On the lower shaft of a scissor lift, a track roller has to keep its distance from the lift arm. When the lift is propped for service, a hook also drops behind this part and holds the deck up through it.

- Shaft: 24.9 mm, ground.
- Space along the shaft: 33.7 mm, from the end face of the arm's bush to the flange of the roller's bush. Both are bronze, and the roller turns.
- Hook: 12.7 mm thick, with a round seat of R16.5. It pulls across the shaft with up to 3 kN.
- It is threaded on when the shaft is assembled and must not clamp the roller.
- Dry indoor use, close to oil-soaked bushes.
- 80 a year.

A length of tube is enough. I turn it from 32 mm stainless bar, because 32 × 3.4 mm is not a stock tube and 80 pieces a year take only about 3 m. The 32 mm outside sits in the hook's R16.5 seat with half a millimetre to spare in radius, and the hole is bored to 25.2 mm, which slips over the 24.9 mm shaft. Tube left as drawn would not surely do so: with its wall 10% too thick, the bore would be only 24.5 mm.

The length is 33.5 mm in a space of 33.7. That leaves 0.1 mm at each end, so the roller stays in place but turns freely. Both ends are faced on the lathe, to a length within ±0.1 mm, because a saw cut could use up this play.

The hook's 3 kN passes through the wall into the shaft behind it. Spread over 12.7 × 24.9 mm of shaft that is under 10 MPa, so the tube is squeezed only lightly and does not bend. Stainless 304 needs no coating, which would take up the end play and flake off under the hook. Tumbling removes the burrs that would otherwise score the bronze faces.

CAD program (FreeCAD, mm):

```python
"""Foot spacer."""

import FreeCAD as App
import Part
from FreeCAD import Vector

T_ARM = 12.7
SPACER_PLAY = 0.1
ARM_Y = 212
TRACK_ROLLER_Y = 253
SPACER = (32, 3.4)
BUSH_L = 16.5
BUSH_FLANGE = (39, 3.5)
BUSH_END = ARM_Y - T_ARM + BUSH_L


def tube(d, wall, length):
    base = Vector(0, 0, -length / 2)
    outer = Part.makeCylinder(d / 2, length, base)
    inner = Part.makeCylinder(d / 2 - wall, length, base)
    return outer.cut(inner)


SPACER_END = TRACK_ROLLER_Y - BUSH_FLANGE[1] - SPACER_PLAY
FOOT_SPACER_L = SPACER_END - BUSH_END - SPACER_PLAY

result = tube(*SPACER, FOOT_SPACER_L)
Part.show(result)
```
